A robot's cables rise through the middle of its base gear, whose hollow input spins at up to 3200 rpm. They must never touch it. Design the guard between them.

The guard is fixed to the turret, which turns only ±170° with the cables. All heights are below the turret's floor:

- The floor is 12 thick, with a Ø34.5 hole and three M3 threads on Ø48.
- The spinning bore is Ø36. It runs down to 76.5, and a pulley fixed to it ends at 96.
- On the floor, screw heads stand in a ring that begins at Ø63.

The cable bundle is about 20 mm thick and shifts as it twists. It is drawn through from one end at assembly and must not be scuffed, there or in service. The guard goes in from above. Dry, some gear grease near. We build 400 a year.

Twisting cables will rub on the guard for years, so I make it of acetal, which is slippery and kind to their sleeves. At 400 a year it is turned from rod.

The tube is Ø34.2 outside and Ø30 inside. That leaves 0.9 mm all round to the spinning bore and a wall of 2.1 mm. The floor's hole steadies it with 0.15 mm of play a side.

It reaches 102 mm below the floor, 6 mm past the end of the pulley, so a cable that hangs slack can't meet a moving edge.

A flange of Ø57, 3 mm thick, rests on the floor with three 3.4 mm holes for the screws. It stays inside the ring of screw heads. The upper mouth is bevelled 1.5 mm where the cables bend away, and the lower end has a small chamfer outside to lead it through the gear. The lower edge of the bore has a smooth 1 mm radius, because the bundle is drawn over it and then shifts and twists against it for years: a square corner, even deburred, would scuff the sleeves. Beside the outside chamfer the end is 1.6 mm wide, so 0.6 mm of it stays flat.

CAD program (build123d, mm):

```python
"""Cable tube 1."""

from collections import namedtuple
from build123d import *

SHOULDER_X, SHOULDER_Z = 73, 494  # axis 2 from axis 1 and the underside of the foot
ARM = 400  # axis 2 to axis 3
FOREARM = 425  # axis 3 to axis 5, along axis 4
ORIGIN = Location()
X, Y, Z = Vector(1, 0, 0), Vector(0, 1, 0), Vector(0, 0, 1)
STOCK = 2  # on cast faces that are machined
LEAD = 0.5
PITCH_OF = {3: 0.5, 4: 0.7, 5: 0.8, 6: 1, 8: 1.25, 10: 1.5, 12: 1.75, 16: 1.5}
CLEAR = {3: 3.4, 4: 4.5, 5: 5.5, 6: 6.6, 8: 9, 12: 13.5}
Gear = namedtuple("Gear", "size ratio rated flange bolts body out out_z out_bolts shaft shaft_z bore in_end in_bolts grams")
GEARS = {1: Gear(32, 80, 153, (147, 0, 11), (132, 12, 5), (115, -32.5, 21), 97, 25, (72, 12, 5), 44, -39.5, 36, 54, (45, 6, 4), 3500),
         2: Gear(32, 100, 178, (138, -12, 0), (125, 12, 6), (113, -14, 36), 84, 40, (60, 8, 8), 15, -40, 0, 0, None, 3200),
         3: Gear(25, 100, 87, (107, -10, 0), (96, 12, 5), (86, -12, 30), 66, 34, (46, 8, 6), 14, -38, 0, 0, None, 1500),
         4: Gear(20, 80, 34, (95, 0, 8), (84, 12, 3), (74, -25.5, 15), 62, 19, (46, 8, 4), 26, -31.5, 21, 34, (27.5, 6, 3), 1150),
         5: Gear(17, 80, 22, (79, -8, 0), (71, 12, 3), (63, -8, 22), 46, 26, (30, 8, 4), 10, -22, 0, 0, None, 680),
         6: Gear(20, 50, 25, (93, 0, 7), (82, 12, 3), (72, -2, 19), 62, 20, (52, 8, 3), 18, 0, 8, 0, None, 700)}
Fork = namedtuple("Fork", "side gap seat rim web")
FORKS = {2: Fork(58, 60, 72, 92, 12), 3: Fork(60, 62, 74, 92, 10), 5: Fork(48, 50, 58, 58, 7)}
TUBES, TUBE_FLANGE = {1: (57, 34.2, 30, 102), 4: (37, 19.7, 16.7, 69)}, 3  # cable tubes in the hollow gears: flange, outside, bore, length
TUBE_ROUND = 1  # on the bore's lower edge, against which the cables twist
DECK_Z = 225
HUB_FLOOR = 12
SEAM_X = 100
WRIST_X = 68
ADAPTER_THICK = 10


def facing(way, x, y, z):
    """A place whose z looks along way."""
    return Plane((x, y, z), x_dir=Y if abs(way.X) > 0.9 else X, z_dir=way).location


def ring(place, circle, count, start=0):
    return [place * Rot(0, 0, start + 360 * k / count) * Pos(circle / 2, 0, 0) for k in range(count)]


def raised(places, height):
    return [p * Pos(0, 0, height) for p in places]


OUTER_AT = {2: (SHOULDER_X, SHOULDER_Z), 3: (ARM, 0), 5: (FOREARM, 0)}


def cheek(n, side, y):
    """On axis n in the forked link, looking out on that side."""
    return facing(Y * side, OUTER_AT[n][0], side * y, OUTER_AT[n][1])


GEAR_4_X = SEAM_X + 1 + STOCK - GEARS[4].out_z
GEAR_AT = {1: Pos(0, 0, DECK_Z), 4: facing(X, GEAR_4_X, 0, 0), 6: facing(X, WRIST_X + ADAPTER_THICK, 0, 0),
           **{n: cheek(n, 1, -f.seat) for n, f in FORKS.items()}}
FLOOR_1 = GEAR_AT[1] * Pos(0, 0, GEARS[1].out_z + HUB_FLOOR)
TUBE_SCREWS = ring(FLOOR_1, 48, 3)


def block(place, wide, high, low, top, r=0):
    face = Face.make_rect(wide, high)
    return Solid.extrude(face.fillet_2d(r, face.vertices()) if r else face, Z * (top - low)).moved(place * Pos(0, 0, low))


def turned(profile, place=ORIGIN):
    """A solid of revolution about z through (diameter, z)."""
    return Solid.revolve(Face(Wire.make_polygon([(d / 2, 0, z) for d, z in profile])), 360, Axis.Z).moved(place)


Cut = namedtuple("Cut", "kind what places size depth over cored lead", defaults=(0, 0, 0, 0))  # over: stock above the mouth; cored: diameter left by the core


def drilled(what, places, d, depth, over=0):
    return Cut("drill", what, places, d, depth, over)


def swept(cut):
    """What one place of a cut takes away."""
    top = cut.over + 1 if cut.over else 0.5
    if cut.kind in ("face", "pocket"):
        return block(ORIGIN, *cut.size[:2], -cut.depth, top, cut.size[2])
    if cut.kind == "ring":
        return turned([(cut.cored, -cut.depth), (cut.size, -cut.depth), (cut.size, top), (cut.cored, top)])
    if cut.kind == "groove":
        r, start, end, wide = cut.size
        with BuildSketch() as groove:
            SlotArc(Edge.make_circle(r, start_angle=start, end_angle=end), wide)
        return Solid.extrude(groove.face(), Z * (cut.depth + top)).moved(Pos(0, 0, -cut.depth))
    if cut.kind == "tap":
        core, end = cut.size - PITCH_OF[cut.size], -cut.depth - 2 * PITCH_OF[cut.size]
        return turned([(0, top), (cut.size, top), (cut.size, -cut.depth), (core, -cut.depth), (core, end), (0, end)])
    if cut.kind == "blind":
        return turned([(0, top), (cut.size, top), (cut.size, -cut.depth), (0, -cut.depth - 0.3 * cut.size)])
    mouth = [(cut.size + 2 * cut.lead, 0), (cut.size, -cut.lead)] if cut.lead else []
    return turned([(0, top), (cut.size + 2 * cut.lead, top), *mouth, (cut.size, -cut.depth), (0, -cut.depth)])


def machine(cuts):
    """Takes the cuts out of the part that is being built: faces and bores first, then all holes at once."""
    for holes in (False, True):
        tools = [tool.moved(p) for cut in cuts if (cut.kind in ("drill", "blind", "tap", "ream")) == holes for tool in [swept(cut)] for p in cut.places]
        if tools:
            add(tools, mode=Mode.SUBTRACT)


def tube_cuts(n):
    """Tube 1 is screwed to the turret; tube 4 is shut in between the forearm and its gear."""
    return [drilled("screws", raised([FLOOR_1.inverse() * p for p in TUBE_SCREWS], TUBE_FLANGE), CLEAR[3], TUBE_FLANGE + 1)] * (n == 1)


def tube_profile(n):
    flange, outside, bore, length = TUBES[n]
    return [(bore + 3, TUBE_FLANGE), (flange, TUBE_FLANGE), (flange, 0), (outside, 0), (outside, LEAD - length), (outside - 2 * LEAD, -length), (bore, -length),
            (bore, TUBE_FLANGE - 1.5)]


n = 1
profile = tube_profile(n)
cuts = tube_cuts(n)

with BuildPart() as piece:
    with BuildSketch(Plane.XZ):
        Polygon(*((d / 2, z) for d, z in profile), align=None)
    revolve(axis=Axis.Z)
    fillet(piece.edges().filter_by(GeomType.CIRCLE).group_by(Axis.Z)[0].sort_by(SortBy.RADIUS)[0], TUBE_ROUND)
    machine(cuts)

result = piece.part
```
